Top cover of a small tracked camera vehicle, which also carries its instruments. Datum: under the camera's pan axis, on the hull's rim; x forward; mm.
- Hull opening: x -82.6 to 85.1, y ±44.6 up to x = 74, from where it narrows to ±36.3 at the front; hull 94 wide outside.
- Hull pillars end at z = -2.7, with 3.3 holes at (-68, ±39) and (66, ±39).
- Switch notch in the rear wall (x -85 to -82.6), 19.2 wide about y = -14, to be closed down to z = -8.5.
- Five instrument feet: 24.7 square spigots under 30 square plates, turned 45°, at (0, 0), (50, 0), (25, ±25), (-50, 0). They sit at z = 10.
- Pan servo's cradle: top at z = -7.9, with 5.9 sockets 1.65 deep and 3.3 holes at (-13, ±20).
- The tracks run outside |y| = 50, up to z = -3.3.
- A hand leans on it with 100 N.
- 10 a year.

The deck is a shallow PETG tray, printed top down: the visible face lies on the bed, and only the flat bevels need supports.

The top is 4 mm thick. Bevels 13 mm wide run out to a 120 mm width, which covers the inner part of the tracks at 3.3 mm above them. A lip 2.7 mm deep locates the deck in the hull with 0.3 mm of play at the sides and rear; forward it has 0.9 mm, until its corners meet the narrowing walls.

All five ports are 25 mm squares, with at least 10.4 mm of deck between neighbours. The three on the centre line are the weak row. About 47 mm of material remains there, and 100 N spread over the whole top, which spans 85 mm, would give a 2.4 mm top about 24 MPa. But a hand can lean on the middle alone: 100 x 85 / 4 = 2125 N mm, or about 47 MPa. PETG yields at about 45 MPa, so 2.4 mm would be too thin. At 4 mm this is about 17 MPa; a load test must settle the corners. The extra thickness lies underneath: the turret's flange turns 0.6 mm below it, and the lamp bar's 9.5 mm screws, which come up through a clamp, bite 5.2 mm.

A tongue closes the switch notch. Two 8 mm posts, widened at the root, reach down to the cradle and end in 5.6 mm pilots, so the servo is located by the same print as the turret.

CAD program (CadQuery, mm):

```python
"""Deck. Origin under the pan axis, on the hull's rim."""

import math

import cadquery as cq

WALL = 2.4
SLIP = 0.15  # a side, where one print is pushed into another
LEAD_IN = 0.4
LARGE = (2.9, 2.5, 3.3, 6.4)
HULL_W, HULL_TOP, HULL_REAR = 94, 66, -87
CHEEK_X = 73
LIP_H, LIP_T, RIM_FRONT = 2.7, 1.6, CHEEK_X - 1
PILLAR_D = 10
PILLARS = [(x, y) for x in (-70, 64) for y in (-39, 39)]
SWITCH_Y = -14
PANEL_Z = 51
SWITCH_CUT = (19.2, 13)
DECK_X, DECK_L, DECK_W, DECK_Z = -2, 150, 94, 76
BEVEL, SKIRT = 13, 1.4
DECK_T = 4  # a hand can lean on the middle of the top
DECK_UNDER = DECK_Z - DECK_T
PLATE_T = 1.6
PORT = 25
PORT_STEP = 25
PLATE_TOP = DECK_Z + PLATE_T
PAN_X = DECK_X
LAMP_PORT_X = PAN_X + 2 * PORT_STEP
BLANK_PORTS = [(PAN_X + PORT_STEP, -PORT_STEP), (PAN_X + PORT_STEP, PORT_STEP), (PAN_X - 2 * PORT_STEP, 0)]
POSTS, POST_D, POST_PILOT = [(-13, -20), (-13, 20)], 8, (5.6, 1.5)  # from the pan axis
SERVO_UP = 6.8
SERVO_EAR_T = 2.5
SERVO_COLLAR_H = 4
SPLINE_H = 3
SPLINE_TOP = SERVO_UP + SERVO_COLLAR_H + SPLINE_H
HORN_TOP = SPLINE_TOP + 1.2
COLLAR_H = 6
FLANGE_H = 7.6
FLANGE_PLAY = 0.2
HUB_Z = PLATE_TOP - COLLAR_H - FLANGE_PLAY - FLANGE_H
HORN_SUNK = 2
PAN_SERVO_Z = HUB_Z + HORN_SUNK - HORN_TOP
CRADLE_Z, CRADLE_T = PAN_SERVO_Z + SERVO_EAR_T, 4.8


def both(size):
    return -size / 2, size / 2


def block(x, y, z):
    """A box between two values on each axis."""
    return cq.Workplane("XY", origin=(sum(x) / 2, sum(y) / 2, sum(z) / 2)).box(x[1] - x[0], y[1] - y[0], z[1] - z[0])


def bored_post(tip, depth, outline):
    """A turned post on the Z axis, with a screw hole and its lead-in at the tip."""
    r = LARGE[1] / 2
    hole = [(0, tip + depth), (r, tip + depth), (r, tip + LEAD_IN), (r + LEAD_IN, tip)]
    return cq.Workplane("XZ").polyline(hole + outline).close().revolve(360, (0, 0, 0), (0, 1, 0))


top, under, foot = DECK_Z - HULL_TOP, DECK_UNDER - HULL_TOP, CRADLE_Z + CRADLE_T - HULL_TOP
rear, front, half = HULL_REAR + WALL + 0.3 - DECK_X, RIM_FRONT - 0.3 - DECK_X, HULL_W / 2 - WALL - 0.3

deck = (
    cq.Workplane("XY", origin=(0, 0, SKIRT))
    .rect(DECK_L + 2 * BEVEL, DECK_W + 2 * BEVEL)
    .workplane(offset=top - SKIRT)
    .rect(DECK_L, DECK_W)
    .loft(ruled=True)
)
for sx in (-1, 1):
    for sy in (-1, 1):
        corner = cq.Plane(
            origin=(sx * DECK_L / 2, sy * DECK_W / 2, top),
            normal=(sx * (top - SKIRT), sy * (top - SKIRT), BEVEL),
        )
        deck = deck.cut(cq.Workplane(corner).rect(4 * BEVEL, 4 * BEVEL).extrude(2 * BEVEL))
skirt = block(both(DECK_L + 2 * BEVEL), both(DECK_W + 2 * BEVEL), (0, SKIRT)).edges("|Z").chamfer(BEVEL)
deck = deck.union(skirt)

# locating lip and hollow underside
deck = deck.union(block((rear, front), both(2 * half), (-LIP_H, 0)).faces("<Z").edges().chamfer(LEAD_IN))
x0, x1 = rear + LIP_T, front - LIP_T
hollow = (
    cq.Workplane("XZ")
    .polyline([(x0, -LIP_H), (x1, -LIP_H), (x1, under), (x0 + 7, under), (x0, under - 4.6)])
    .close()
    .extrude(half - LIP_T, both=True)
)
deck = deck.cut(hollow)

# the tongue over the switch, and the posts for the hull's screws and the servo cradle
tongue = SWITCH_CUT[0] / 2 - 2 * SLIP
deck = deck.union(
    block(
        (HULL_REAR - DECK_X, rear + LIP_T),
        (SWITCH_Y - tongue, SWITCH_Y + tongue),
        (PANEL_Z + SWITCH_CUT[1] / 2 - HULL_TOP, 0),
    )
)
pillar_r = (PILLAR_D - 1) / 2
pillar = bored_post(-LIP_H, 7.5, [(pillar_r, -LIP_H), (pillar_r, under), (0, under)])
for x, y in PILLARS:
    deck = deck.union(pillar.translate((x - DECK_X, y, 0)))

post_r, pilot_r, tip = POST_D / 2, POST_PILOT[0] / 2, foot - POST_PILOT[1]
post = bored_post(
    tip,
    POST_PILOT[1] + 9.2,
    [
        (pilot_r - LEAD_IN, tip),
        (pilot_r, tip + LEAD_IN),
        (pilot_r, foot),
        (post_r, foot),
        (post_r, under - 2),
        (post_r + 2, under),
        (0, under),
    ],
)
for x, y in POSTS:
    deck = deck.union(post.translate((x, y, 0)))

# five square ports
ports = (
    cq.Workplane("XY", origin=(0, 0, under))
    .pushPoints([(0, 0), (LAMP_PORT_X - DECK_X, 0)] + [(x - DECK_X, y) for x, y in BLANK_PORTS])
    .polygon(4, PORT * math.sqrt(2))
    .extrude(top - under)
)
deck = deck.cut(ports)

result = deck
```
